A motor's front bearing has to be clamped in its shield, and the shaft sealed in front of it. One part does both.
- Stations in mm behind the motor's mounting face; nothing may stand in front of 0.
- Recess in the shield: 50 across, floor at 5.8, three M3 threads on a 41 circle.
- Bearing: 15 x 32, front face at 7.5. Only its outer ring, wider than 26.6, may be touched.
- A circlip turns with the shaft, 21.6 across, from 6.5 to 7.5.
- Shaft seal 15 x 24 x 5, pressed in from the front.
- Axial load: 40 N of spring preload plus a 0.8 kg rotor.
- Water must not pass round the outside; up to 105 °C.
- 2,000 a year.

Every working surface is round, so the part is turned from 6061 bar, then drilled.

It must press on the bearing and not on the recess floor. The flange is 5 mm thick and the nose behind it 2 mm long. With the nose on the bearing, the front sits 0.5 mm below the mounting face and a 0.3 mm gap stays under the flange. The screws' force therefore goes into the outer ring.

The nose is 31.6 mm outside and 27 mm inside, which keeps it off the inner ring and leaves room for the circlip. The seal sits in a 24 mm bore, 5 mm deep, against a 0.8 mm lip. A 2 mm groove in the rim holds a 1.5 mm O-ring. The three screws are countersunk, so no head stands out. Their holes lie inside the O-ring, though, and bare heads would let water past it into the gap under the flange, and from there to the bearing. The screws are therefore fitted with a medium-strength anaerobic thread lock, good for 150 °C, all round under their heads and on their threads. It must cure before the motor gets wet, and is renewed whenever the keeper has been off.

The part in FreeCAD (millimetres):

```python
"""Bearing keeper. z runs to the rear from its own front face, 0.5 behind the motor's mounting face."""

import math
import FreeCAD as App
import Part
from FreeCAD import Vector

CLEAR = {3: 3.4, 4: 4.5, 5: 5.5, 6: 6.6}
SUNK_HEAD = 2.24  # a countersunk head's diameter over its thread's
SPIGOT_PLAY = 0.03
CORD_GROOVE = 2
CORD_DEPTH = 1.2
KEEPER_D, KEEPER_Z, KEEPER_T, KEEPER_CIRCLE, KEEPER_BORE = 50, 0.5, 5, 41, 24
FRONT_BEARING, FRONT_BEARING_Z = (15, 32, 9), 7.5  # 6002


def polar(radius, angle):
    return radius * math.cos(math.radians(angle)), radius * math.sin(math.radians(angle))


def circle_of(diameter, count, start=0):
    return [polar(diameter / 2, start + 360 * k / count) for k in range(count)]


def half_section(outside, inside):
    points = [Vector(d / 2, 0, z) for d, z in outside + inside[::-1]]
    return Part.Face(Part.makePolygon(points + points[:1]))


def o_ring_groove(d, z):
    """The outline of a spigot across its groove, whose middle lies at z."""
    floor, half = d - 2 * CORD_DEPTH, CORD_GROOVE / 2
    return [(d - SPIGOT_PLAY, z - half), (floor, z - half), (floor, z + half), (d - SPIGOT_PLAY, z + half)]


KEEPER_HOLES = circle_of(KEEPER_CIRCLE, 3, 90)
KEEPER_L = FRONT_BEARING_Z - KEEPER_Z
MOTOR_SEAL_W = 5
KEEPER_CORD_Z, KEEPER_NOSE_D = KEEPER_T / 2, FRONT_BEARING[1] - 0.4
KEEPER_OUTSIDE = [(KEEPER_D - 0.6, 0), (KEEPER_D - SPIGOT_PLAY, 0.3), *o_ring_groove(KEEPER_D, KEEPER_CORD_Z), (KEEPER_D - SPIGOT_PLAY, KEEPER_T - 0.5), (KEEPER_D - 1, KEEPER_T),
                  (KEEPER_NOSE_D, KEEPER_T), (KEEPER_NOSE_D, KEEPER_L - 0.3), (KEEPER_NOSE_D - 0.6, KEEPER_L)]
KEEPER_INSIDE = [(KEEPER_BORE + 0.6, 0), (KEEPER_BORE, 0.6), (KEEPER_BORE, MOTOR_SEAL_W), (KEEPER_BORE - 1.4, MOTOR_SEAL_W), (KEEPER_BORE - 1.4, MOTOR_SEAL_W + 0.8),
                 (KEEPER_BORE + 3, MOTOR_SEAL_W + 0.8), (KEEPER_BORE + 3, KEEPER_L)]

keeper = half_section(KEEPER_OUTSIDE, KEEPER_INSIDE).revolve(Vector(0, 0, 0), Vector(0, 0, 1), 360)

hole_r, head_r = CLEAR[3] / 2, SUNK_HEAD * 3 / 2
sink = head_r - hole_r  # a 90 degree countersink is as deep as it is wide
for x, y in KEEPER_HOLES:
    head = Part.makeCone(head_r, hole_r, sink, Vector(x, y, 0))
    shank = Part.makeCylinder(hole_r, KEEPER_L, Vector(x, y, sink))
    keeper = keeper.cut(head.fuse(shank))  # inside the O-ring, so thread lock seals the heads too

result = keeper.removeSplitter()
Part.show(result)
```
